A drone's stabilised camera hangs under the belly and has to come off as one unit. This part closes the belly round it and carries it on four rubber dampers. Datum: the pan axis, x aft, z up from the screw seats in the fuselage, in mm.

- Opening 82 × 70, corner radius 8; the belly's skin lies about 2 below the seats.
- M3 threads in the seats, 72 × 28 apart.
- Above the opening is a pocket 59.6 square.
- Dampers 45 × 45 apart stand on a surface at z 3. Each has a 6 mm neck through 2 mm of material, then a 9 mm flange.
- The pan motor, 32 across, passes through the middle and sways on the dampers.
- Its arm, 12 wide, turns at z -9 to -6 and points aft at rest. It must be stopped 155 degrees each way.
- Camera unit: 0.27 kg, 3 g landings.
- 60 per year.

One small part has to match the belly's curve, hold four dampers at a set height and stop the pan. Sintered PA12 gives all three in one piece, without a tool for 60 a year.

The panel follows the fuselage with a 1.4 mm skin and leaves a 0.3 mm gap in the opening. Four bosses, 14 mm across, rise to z 3 and end in 2 mm shelves, which fit the dampers' grooves. The same bosses slide into the square pocket and centre the panel before its screws go in. Under the four M3 screws the pads are 2.4 mm thick.

The middle hole is 37 mm wide, which leaves the motor 2.5 mm to sway all round.

A single 7 mm peg stops the arm both ways. It stands 22.5 mm ahead of the pan axis, where the arm's flank meets it at 155 degrees from either side. At z -11 it ends 2 mm below the arm, so the arm can't slip under it.

CAD program (CadQuery, mm):

```python
"""Gimbal panel. A flush piece of the belly, with shelves for the damper balls and the peg that stops the pan arm.
Here x runs aft from the fuselage's nose and z up from the floor: the pan axis stands at x 312, the screw seats lie at z 131."""

import math
import cadquery as cq

HULL = [  # x, half width, belly, back, fullness above and below, height of the widest line
    (0, 3, 180, 186, 2, 2, 183),
    (10, 12, 173, 196, 2, 2, 184),
    (30, 25, 164, 212, 2.1, 2.1, 186),
    (60, 39, 154, 227, 2.2, 2.4, 189),
    (110, 53, 142, 243, 2.4, 2.8, 193),
    (160, 61, 134, 253, 2.6, 3, 195),
    (220, 66, 130, 260, 2.9, 3, 196),
    (290, 67, 129, 262, 3.3, 3, 197),
    (450, 67, 129, 263, 3.6, 3, 197),
    (590, 64, 131, 263, 3.6, 3, 199),
    (700, 57, 141, 261, 3.5, 3, 203),
    (835, 46, 158, 257, 3.3, 3, 209),
    (950, 37, 174, 253, 3, 3, 215),
    (1020, 31, 184, 250, 2.9, 2.9, 218),
    (1078, 26, 192, 246, 2.8, 2.8, 220),
]
WALL = 1.4
SEAMS = (264, 604, 835)  # between nose, centre, rear and tail section
HATCH_GAP = 0.3
TRAY_Z = 146
PAN_X = 312
BELLY_PANEL, BELLY_SCREWS, BELLY_PAD = (82, 70, 8), (72, 28), (8, 128.6, 131)  # the flush panel that the gimbal comes off with; its screws; their pads
ISOLATOR_PITCH, ISOLATOR_Z, ISOLATOR = 45, 134, (12, 9)  # hollow damper balls: under the gimbal's 0.27 kg they sag 0.55 and ring at 21 Hz
ISOLATOR_NECK, ISOLATOR_FLANGE, ISOLATOR_BOSS = 6, (9, 1.5), 14
GIMBAL_PLATE_T = 2
PAN_STOP = 155
PAN_PEG = 7
PAN_MOTOR = (32, 18)
LINK_T = 3
LINK_W = 12
PLATE_Z = ISOLATOR_Z + ISOLATOR[1]
PAN_Z = PLATE_Z - PAN_MOTOR[1]


def section(x, half, z0, z1, above, below, mid):
    """The fuselage's outline across x: two superellipses that meet at the widest line."""
    edges = []
    for high, power in ((z1 - mid, above), (z0 - mid, below)):
        turns = [k * math.pi / 400 for k in range(401)]
        rise = [abs(math.sin(t)) ** (2 / power) if 0 < k < 400 else 0 for k, t in enumerate(turns)]
        fine = [cq.Vector(x, half * math.copysign(abs(math.cos(t)) ** (2 / power), math.cos(t)), mid + high * r) for t, r in zip(turns, rise)]
        run = [0]
        for a, b in zip(fine, fine[1:]):
            run.append(run[-1] + (b - a).Length)
        points = [fine[0]]
        for k in range(1, 12):
            s = run[-1] * k / 12
            i = sum(r <= s for r in run) - 1
            points.append(fine[i] + (fine[i + 1] - fine[i]) * ((s - run[i]) / (run[i + 1] - run[i])))
        points.append(fine[-1])
        ways = [cq.Vector(0, 0, way * high).normalized() * (run[-1] / 12) for way in (1, -1)]
        edges.append(cq.Edge.makeSpline(points, tangents=ways, parameters=list(range(13)), scale=False))
    return cq.Wire.assembleEdges(edges)


def between(rows, x):
    """The row at x, on smooth curves that pass through the given rows and never overshoot them."""
    rates = [[(v - u) / (b[0] - a[0]) for u, v in zip(a, b)] for a, b in zip(rows, rows[1:])]
    slopes = [rates[0], *([2 * p * q / (p + q) if p * q > 0 else 0 for p, q in zip(a, b)] for a, b in zip(rates, rates[1:])), rates[-1]]
    k = min(max(sum(r[0] <= x for r in rows) - 1, 0), len(rows) - 2)
    h = rows[k + 1][0] - rows[k][0]
    t = (x - rows[k][0]) / h
    return [(1 + 2 * t) * (1 - t) ** 2 * a + t * (1 - t) ** 2 * h * p + t * t * (3 - 2 * t) * b + t * t * (t - 1) * h * q for a, b, p, q in zip(rows[k], rows[k + 1], slopes[k], slopes[k + 1])]


def hull_row(x, inset=0.0):
    """The fuselage's row at x, so far under its skin."""
    row, ahead, behind = between(HULL, x), between(HULL, x - 0.5), between(HULL, x + 0.5)
    half, z0, z1 = (row[i] + way * inset * math.hypot(1, behind[i] - ahead[i]) for i, way in ((1, -1), (2, 1), (3, -1)))
    return (x, half, z0, z1, *row[4:])


def crowded(count):
    """Shares from 0 to 1 that stand closer at both ends, which keeps a loft fair there."""
    return [(k / count + math.sin(math.pi * k / count / 2) ** 2) / 2 for k in range(count + 1)]


def hull(x0, x1, inset=0.0):
    """The fuselage from x0 to x1 as a solid; its sections stand closer toward the nose."""
    a, b = math.sqrt(x0 + 6), math.sqrt(x1 + 6)
    shares = crowded(max(round((b - a) / 0.6), 2))
    return cq.Solid.makeLoft([section(*hull_row((a + (b - a) * share) ** 2 - 6, inset)) for share in shares])


def belly_zone(grow):
    """All that lies within the panel's outline, seen from below."""
    long, wide, radius = BELLY_PANEL
    return (
        cq.Workplane("XY", origin=(PAN_X, 0, TRAY_Z))
        .rect(long + 2 * grow, wide + 2 * grow)
        .extrude(-30)
        .edges("|Z")
        .fillet(radius + grow)
    )


PAN_PEG_R = (LINK_W + PAN_PEG) / 2 / math.sin(math.radians(PAN_STOP))

pad, seat, top = BELLY_PAD
seat_plane = cq.Workplane("XY", origin=(PAN_X, 0, top))
isolator_plane = cq.Workplane("XY", origin=(PAN_X, 0, ISOLATOR_Z))

pads = seat_plane.rarray(*BELLY_SCREWS, 2, 2).circle(pad / 2).extrude(seat - top)
bosses = isolator_plane.rarray(ISOLATOR_PITCH, ISOLATOR_PITCH, 2, 2).circle(ISOLATOR_BOSS / 2).extrude(-10)
inside = cq.Workplane(obj=hull(SEAMS[0] - 2, SEAMS[1] + 2, WALL)).cut(pads).cut(bosses)
peg = (
    cq.Workplane("XY", origin=(PAN_X - PAN_PEG_R, 0, top))
    .circle(PAN_PEG / 2)
    .extrude(-(top - PAN_Z + LINK_T + 2))
)

plate = (
    cq.Workplane(obj=hull(*SEAMS[:2]))
    .union(pads)
    .intersect(belly_zone(-HATCH_GAP))
    .cut(inside)
    .union(peg)
)
plate = plate.copyWorkplane(seat_plane).pushPoints([(0, 0)]).hole(PAN_MOTOR[0] + 5)
plate = plate.copyWorkplane(seat_plane).rarray(*BELLY_SCREWS, 2, 2).hole(3.4)
plate = (
    plate.copyWorkplane(cq.Workplane("XY", origin=(PAN_X, 0, ISOLATOR_Z - GIMBAL_PLATE_T)))
    .rarray(ISOLATOR_PITCH, ISOLATOR_PITCH, 2, 2)
    .hole(ISOLATOR_FLANGE[0] + 1.4, 10)
)
plate = (
    plate.copyWorkplane(isolator_plane)
    .rarray(ISOLATOR_PITCH, ISOLATOR_PITCH, 2, 2)
    .hole(ISOLATOR_NECK)
)

result = plate
```
